Where a flat lead of three cores, each 1.3 mm thick, leaves a servo case, it must be protected from the metal edge, held against tugs and kept from bending sharply, in vibration and dust. The opening is a notch 6 mm wide and 3.2 mm high in a wall 1.5 mm thick, open at the lower joint, where a flat cover closes it; the lead's middle runs through the notch's centre. The case is assembled by sliding this piece into the notch before the cover goes on, and 30,000 are needed a year.

The closing cover can do the gripping, so no separate clamp is needed. The neck is 3.7 mm high in a 3.2 mm notch, and the cover squeezes it by 0.5 mm onto the lead. NBR is soft enough for that and stands grease.

A flange 1 mm thick on each side of the wall stops the piece from being pulled through. The flanges overlap the notch by 0.8 mm at the sides and 0.5 mm at the top. At the bottom they end flush with the notch, so they do not foul the cover.

Outside, a tapering boot runs on to 4 mm from the wall and spreads the bend of the lead. The passage is a slot of 4.0 x 1.3 mm, close round the three cores. It runs straight through, so one side core forms it in the mould.

CAD program (CadQuery, mm):

```python
"""Grommet. Drawn along +x from the outer face of the case's end wall, with the lead's middle on the axis."""

import cadquery as cq

CASE_WALL = 1.5
NOTCH_W, NOTCH_H = 6, 3.2  # for the grommet
CORE_D = 1.3
BOOT_L, GROMMET_FLANGE = 4, 1.0
GROMMET_SQUEEZE = 0.5  # by the bottom cover, so that the neck grips the lead


def lead_passage():
    return cq.Workplane("YZ").slot2D(3 * CORE_D + 0.1, CORE_D).extrude(BOOT_L, both=True)


neck = cq.Workplane("YZ").rect(NOTCH_W, NOTCH_H + GROMMET_SQUEEZE).extrude(CASE_WALL)
flange = (
    cq.Workplane("YZ")
    .center(0, 0.25)
    .placeSketch(cq.Sketch().rect(NOTCH_W + 1.6, NOTCH_H + 0.5).vertices().fillet(0.5))
    .extrude(GROMMET_FLANGE)
)
boot = (
    cq.Workplane("ZY")
    .workplane(offset=GROMMET_FLANGE)
    .placeSketch(cq.Sketch().rect(NOTCH_H, NOTCH_W + 0.3).vertices().fillet(0.6))
    .extrude(BOOT_L - GROMMET_FLANGE, taper=1.5)
)

grommet = (
    neck.union(flange.translate((-GROMMET_FLANGE, 0, 0)))
    .union(flange.translate((CASE_WALL, 0, 0)))
    .union(boot)
    .cut(lead_passage())
)

result = grommet
```
